Small switches in our transfer switch cabinet report where each contactor stands. They lie against earthed steel, with bare tabs at 24 V. We need an insulating piece for each side of every switch.

Positions are from the middle of the switch, x along its length, y toward its plunger.
- The switch is 27.8 x 15.9 mm and 10.3 mm thick. M3 screws pass through it at (-11.1, 5.15) and (11.1, -5.15).
- Two tabs reach x = 21.9 at y = 4.5 and -1.5. A third reaches y = -15.95 at x = -9. Tabs are 0.5 mm thick, and their edges lie 2.75 mm inside the switch's side faces.
- From any tab round the piece's edge to earth: 5.5 mm at least.
- The steel pin that works the plunger comes as near as y = 8.95 and must not touch.
- Indoors, -20 to +50 °C.
- 4,000 a year.

The piece has to lengthen the way from live tabs to earth without getting in the way of a moving pin. A flat sheet does that, so it is cut from 1 mm flame-retardant polycarbonate on a steel-rule die, which suits 4,000 flat pieces a year. It measures 43 x 32.4 mm.

The edge beside the plunger is the tight one. It lies at y = 8.4, which leaves 0.55 mm to the pin. The nearest tab's face is at y = 4.75, so the way round that edge is √(3.65² + 2.75²) + 1 = 5.6 mm, just over the 5.5 mm asked. At the tabbed end the sheet runs 4.1 mm past the tabs, and behind the switch 8 mm.

The two holes are 3.1 mm for M3 screws. The sheet can shift only 0.05 mm to either side, so the gap to the pin stays. One outline serves both sides of the switch. The corners are rounded to 2 mm.

The part in CadQuery (millimetres):

```python
"""Microswitch shield."""

import cadquery as cq

MICRO_HOLES = [(-11.1, 5.15), (11.1, -5.15)]
SHIELD_T, SHIELD_XS, SHIELD_YS, SHIELD_HOLE = 1, (-17, 26), (-24, 8.4), 3.1  # on both sides of a switch: over 5.5 from its tabs to earth

shield = (
    cq.Workplane("XY")
    .center(sum(SHIELD_XS) / 2, sum(SHIELD_YS) / 2)
    .rect(SHIELD_XS[1] - SHIELD_XS[0], SHIELD_YS[1] - SHIELD_YS[0])
    .extrude(SHIELD_T)
    .edges("|Z")
    .fillet(2)
)
holes = cq.Workplane("XY").pushPoints(MICRO_HOLES).circle(SHIELD_HOLE / 2).extrude(SHIELD_T)

result = shield.cut(holes)
```
